A servo turns our robot's neck through a pair of spur gears. Design what holds the servo; one per robot, 200 a year.

Datum: the neck's vertical axis, and the underside of a horizontal 4 mm plate. The plate has a window 88 mm wide and 42 mm long, its middle 55 mm ahead of the axis and 6 mm to the left (seen from the front), and M4 threads 54 mm ahead, 59 mm to the left and 47 mm to the right.

The servo's output stands nominally 54 mm ahead of the axis, and the mesh must be adjustable by 2 mm each way. The undersides of its ears lie 44.4 mm above the datum. The case is 40.4 × 20 mm, its middle 10.1 mm left of the output; the ears' M3 holes are 49.5 × 10 mm apart.

The teeth push sideways with 111 N, 61 mm up. A technician changes the servo from below, without lifting the neck.

Access from below settles the layout: a hat-shaped bracket whose feet are screwed under the plate while its body rises through the window. It is 82 mm wide and 32 mm deep, so it passes the 88 × 42 mm opening and still has room to shift.

The feet have slots that allow 2 mm each way toward the neck, and so set the gears' mesh. The top has a 41.6 × 21.2 mm opening for the case and four 3.4 mm holes for its ears.

The tooth force tries to sway the two legs sideways. In 2 mm steel they give way by about 111 × 44.4³ / (24 × 206,000 × 21.3) = 0.09 mm, at some 58 MPa. That takes their ends as rigid. The top and the feet bend too, like some 7 mm more of sheet at each end of a leg, which makes it 0.09 × (1 + 6 × 7 / 44.4) = 0.18 mm. At the gear's radius of 36 mm, that turns the head by 0.3°. Aluminium would sway three times as far, and the head would feel loose. Toward the gear, the legs stand on edge and are far stiffer.

So I take DC01, laser-cut, bent and zinc-plated.

The model, in OpenSCAD:

```openscad
// Servo bracket. It hangs in the plate's window.
//
// The front is -y. The origin lies on the servo's output axis, 54 ahead of the neck's, and at the feet's underside, 2 below the plate's.

$fn = 96;
eps = 0.01;

COLLAR_TOP = 914;
PLATE = 4;
CLEAR_3 = 3.4;
CLEAR_4 = 4.5;
ADJUST = 2;  // the feet's slots set the gears' mesh by so much each way
CASTOR_H = 70;
CHASSIS_T = 6;
CHASSIS_Z1 = CASTOR_H + CHASSIS_T;
POST_L = 178;
DECK_Z0 = CHASSIS_Z1 + POST_L;
DECK_Z1 = DECK_Z0 + PLATE;
RISER_L = 96;
FLOOR_Z0 = DECK_Z1 + RISER_L;
FLOOR_Z1 = FLOOR_Z0 + PLATE;
UPRIGHT_L = 484;
TOP_Z0 = FLOOR_Z1 + UPRIGHT_L;
BRACKET_T = 2;
TURNTABLE_T = 8;
TURNTABLE_Z = COLLAR_TOP + 1;
GEAR_W = 8;
SERVO_CASE = [40.4, 20];
SERVO_AXIS = 10.1;
SERVO_GEAR = 16.6;  // from the ears to the middle of the pinion
PAN_GEAR_Z = TURNTABLE_Z - TURNTABLE_T - GEAR_W / 2;
SERVO_Z = PAN_GEAR_Z - SERVO_GEAR;
SIDES = [-1, 1];

SERVO_FEET = [-59, 47];
SERVO_HAT_X = (SERVO_FEET[0] + SERVO_FEET[1]) / 2;
SERVO_HAT_HALF = 39;
SERVO_MIDDLE = SERVO_AXIS - SERVO_CASE[0] / 2;  // of the case, from the output

t = BRACKET_T;
height = SERVO_Z - TOP_Z0 + BRACKET_T;

// All that lies under one face of a hat section, with its crown's and its feet's bends rounded.
module under(half, reach, top, foot_z, crown_r, foot_r) {
    depth = 20;
    offset(r = crown_r) offset(delta = -crown_r)
        offset(r = -foot_r) offset(delta = foot_r)
            union() {
                translate([-half, -depth]) square([2 * half, top + depth]);
                translate([-reach, -depth]) square([2 * reach, foot_z + depth]);
            }
}

// The section of a sheet bent to a hat that stands on 0, at an inside radius of t.
module hat(half, foot, height, t) {
    end = half + foot;
    difference() {
        intersection() {
            under(half + t, end + 10, height, t, 2 * t, t);
            translate([-end, -1]) square([2 * end, height + 2]);
        }
        under(half, end + 10, height - t, 0, t, 2 * t);
    }
}

module seat() {
    translate([SERVO_MIDDLE, 0])
        offset(r = 2.2)
            square([SERVO_CASE[0] + 1.2 - 2 * 2.2, SERVO_CASE[1] + 1.2 - 2 * 2.2], center = true);
    for (x = SIDES, y = SIDES)
        translate([SERVO_MIDDLE + 24.75 * x, 5 * y]) circle(d = CLEAR_3);
}

module feet() {
    for (x = SERVO_FEET)
        hull()
            for (side = SIDES)
                translate([x, side * ADJUST]) circle(d = CLEAR_4);
}

difference() {
    translate([SERVO_HAT_X, 0, 0])
        rotate([90, 0, 0])
            linear_extrude(height = 32, center = true)
                hat(SERVO_HAT_HALF, 21, height, t);
    translate([0, 0, height - t - eps]) linear_extrude(height = t + 2 * eps) seat();
    translate([0, 0, -eps]) linear_extrude(height = t + 2 * eps) feet();
}
```
